Two circuit boards in a robot joint lie 4.1 mm apart round a spinning magnet ring, and must be held parallel. Angles and positions are from the joint's axis; depths run from the upper board towards the lower.

- Four M2 screws clamp the stack, at radius 18 and 60°, 120°, 240° and 300°.
- Two 2.5 mm pins pass through at (3.6, ±17.2).
- A shim of the same outline lies at the lower board and sets a sensor gap. It is nominally 0.76 mm thick, which gives the 4.1; a thinner or thicker choice moves the lower board.
- The magnet ring and its hub are 30 mm across.
- A connector, 3.1 x 6.7, joins the boards at (19.6, 0.6).
- A socket 8.8 wide hangs 1.8 below the upper board at 208°, from radius 15.4 to 20.6.
- The part lies against circuit boards.

1,500 are needed a year.

Four loose spacers would do the clamping, but would have to be held in place while the boards go on. A ring joins them into one piece, milled from 6061 plate in two set-ups. The posts' ends are cut in one clamping, which keeps them level. Anodising insulates it from the boards.

The ring fits a narrow band. Its 31 mm bore clears the spinning magnet by 0.5 mm, and its 35 mm outside clears the connector by about 0.5 mm. It is 1.2 mm thick, which leaves 0.34 mm under the hanging socket.

The posts are 4.5 mm across with 2.2 mm holes, so each has a 1.15 mm wall. The part is 3.34 mm high: 4.1 less the shim's 0.76. Lugs 5 mm wide support the posts, and two of them reach on round the pins, with 2.7 mm holes that leave the locating to the boards.

CAD program (CadQuery, mm):

```python
"""Board carrier. z = 0 is its face on the shim, and z runs up to the upper board; the _AT heights are from the joint's rear face."""

import math
import cadquery as cq

M1_6, M2, M2_5, M3 = 1.6, 2, 2.5, 3
CLEAR = {M1_6: 1.8, M2: 2.2, M2_5: 2.7, M3: 3.5}
LOBE_BLEND = 2.1
ENCODER_AT = 5.5
ENCODER_T = 1
ENCODER_TOP_AT = ENCODER_AT + ENCODER_T
GAP_SHIM_T = 0.76
DRIVE_AT = 10.6
POST_R, POST_D, POST_ANGLES = 18, 4.5, (60, 120, 240, 300)
BOARD_PIN_X = 3.6
BOARD_PIN_Y = 17.2
CARRIER_D, CARRIER_BORE, CARRIER_T, LUG_D = 35, 31, 1.2, 5
CARRIER_AT = ENCODER_TOP_AT + GAP_SHIM_T
CARRIER_H = DRIVE_AT - CARRIER_AT


def polar(radius, angle, across=0):
    """x and y of a point on a ray, or to the left of it."""
    c, s = math.cos(math.radians(angle)), math.sin(math.radians(angle))
    return radius * c - across * s, radius * s + across * c


POST_SPOTS = [polar(POST_R, angle) for angle in POST_ANGLES]
BOARD_PIN_SPOTS = [(BOARD_PIN_X, side * BOARD_PIN_Y) for side in (1, -1)]


def on_rim(edge):
    c = edge.Center()
    return abs(math.hypot(c.x, c.y) - CARRIER_D / 2) < 0.01 and abs(c.y) > 1


def carrier_plate():
    """A ring with a lug at each post; two of the lugs reach on to the board pins."""
    plate = cq.Workplane("XY").circle(CARRIER_D / 2).extrude(CARRIER_T)
    plate = plate.union(
        cq.Workplane("XY").pushPoints(POST_SPOTS[1:3]).circle(LUG_D / 2).extrude(CARRIER_T)
    )
    for post, pin in zip(POST_SPOTS[::3], BOARD_PIN_SPOTS):
        dx, dy = pin[0] - post[0], pin[1] - post[1]
        plate = plate.union(
            cq.Workplane("XY")
            .center((post[0] + pin[0]) / 2, (post[1] + pin[1]) / 2)
            .slot2D(math.hypot(dx, dy) + LUG_D, LUG_D, math.degrees(math.atan2(dy, dx)))
            .extrude(CARRIER_T)
        )
    plate = plate.edges("|Z").filter(on_rim).fillet(LOBE_BLEND)
    return plate.cut(cq.Workplane("XY").circle(CARRIER_BORE / 2).extrude(CARRIER_T))


posts = cq.Workplane("XY").pushPoints(POST_SPOTS).circle(POST_D / 2).extrude(CARRIER_H)
post_holes = cq.Workplane("XY").pushPoints(POST_SPOTS).circle(CLEAR[M2] / 2).extrude(CARRIER_H)
pin_holes = cq.Workplane("XY").pushPoints(BOARD_PIN_SPOTS).circle(CLEAR[M2_5] / 2).extrude(CARRIER_H)

carrier = carrier_plate().union(posts).cut(post_holes).cut(pin_holes)

result = carrier
```
